Inside a robot's wrist, a belt pulley must drive a small mitre gear along the bending axis, and this part links the two. Distances run outward from the wrist's centre. The gear's bore is Ø8 from 7.6 to 20 mm, with its key centred at 16. Two bearings of 8 × 16 × 5 mm have their inner rings at 20.5 to 25.5 and 43.1 to 48.1 mm. The pulley, also Ø8 in the bore, is 9 mm wide and centred at 60. Both keys are 2 × 2 × 8 mm. Torque peaks at 0.7 N m, the belt pulls with up to 100 N, and speed reaches 5,100 rpm. A cover closes the space at 66.7 mm, and a crossing Ø8 shaft ends 7.5 mm short of the centre. The yearly need is 300, in a greased, closed space.

The bearings locate this shaft, so it needs a shoulder facing each of them. It starts as Ø10 bright bar of 42CrMo4. The bar's own surface remains as the collar from 25.5 to 43.1 mm, and only the two Ø8 journals are turned. They are 0.005 mm oversize for a light press in the inner rings.

The shaft runs from 7.6 to 65 mm, clear of the crossing shaft and of the cover. Two round-ended keyseats, 1.2 mm deep, lie at 16 and 60 mm. The inner one ends at 20 mm, just short of the bearing.

The belt's pull bends the shaft most at the outer bearing: 100 N × 14.4 mm = 1.44 N m, or 29 MPa in Ø8. A key carries 0.7 / 0.004 = 175 N on 6 × 0.8 mm of flank, 36 MPa. Both are low for this steel, which leaves room for shocks and reversals.

The part in FreeCAD (millimetres):

```python
"""Cross shaft."""

import FreeCAD as App
import Part
from FreeCAD import Vector

LEAD = 0.5  # lead-in chamfer of seats and spigots
SMALL_PRESS = 0.005

# A round-ended parallel key to DIN 6885, sunk in its shaft
KEY_SIDE, KEY_LENGTH, KEY_SUNK = 2, 8, 1.2
WRIST_SHAFT = 8
SMALL_PULLEY_Z = 14  # middle of the belt above a 150 W motor's face
MITRE_BACK = 20
MITRE_SCREW_Z = 16
FORK_SIDE = 46
WRIST_BELT_Y = FORK_SIDE + SMALL_PULLEY_Z
SUPPORT_Y = -44
TRUNNION_COLLAR = 3
CROSS_BEARING, BEARING_FLANGE, CROSS_COLLAR_D, CROSS_Y = (8, 16, 5), (18, 1.1), 10, (7.6, 65)
GEAR_SHIM = 0.5  # it sets the backlash and leads the gear's thrust into the bearing
TRUNNION_Y = (MITRE_BACK + GEAR_SHIM + BEARING_FLANGE[1], -SUPPORT_Y + TRUNNION_COLLAR)


def half_section(profile):
    """The face (radius, z) that is revolved about Z."""
    points = [Vector(r, 0, z) for r, z in profile]
    return Part.Face(Part.makePolygon(points + points[:1]))


CROSS_SHOULDERS = (TRUNNION_Y[0] - BEARING_FLANGE[1] + CROSS_BEARING[2], TRUNNION_Y[1] + BEARING_FLANGE[1] - CROSS_BEARING[2])
CROSS_SEAT = (WRIST_SHAFT + SMALL_PRESS) / 2
CROSS_PROFILE = [
    (0, CROSS_Y[0]),
    (CROSS_SEAT - LEAD, CROSS_Y[0]),
    (CROSS_SEAT, CROSS_Y[0] + LEAD),
    (CROSS_SEAT, CROSS_SHOULDERS[0]),
    (CROSS_COLLAR_D / 2, CROSS_SHOULDERS[0]),
    (CROSS_COLLAR_D / 2, CROSS_SHOULDERS[1]),
    (CROSS_SEAT, CROSS_SHOULDERS[1]),
    (CROSS_SEAT, CROSS_Y[1] - LEAD),
    (CROSS_SEAT - LEAD, CROSS_Y[1]),
    (0, CROSS_Y[1]),
]
CROSS_KEYS = (MITRE_SCREW_Z, WRIST_BELT_Y)


def make_key(shaft):
    """It lies as in its shaft."""
    x = shaft / 2 - KEY_SUNK
    r = KEY_SIDE / 2
    end = KEY_LENGTH / 2
    a, b = Vector(x, r, r - end), Vector(x, r, end - r)
    c, d = Vector(x, -r, end - r), Vector(x, -r, r - end)
    outline = Part.Wire([
        Part.LineSegment(a, b).toShape(),
        Part.Arc(b, Vector(x, 0, end), c).toShape(),
        Part.LineSegment(c, d).toShape(),
        Part.Arc(d, Vector(x, 0, -end), a).toShape(),
    ])
    return Part.Face(outline).extrude(Vector(KEY_SIDE, 0, 0))


shaft = half_section(CROSS_PROFILE).revolve(Vector(0, 0, 0), Vector(0, 0, 1), 360)
key = make_key(WRIST_SHAFT)
for z in CROSS_KEYS:
    shaft = shaft.cut(key.translated(Vector(0, 0, z)))

result = shaft
Part.show(result)
```
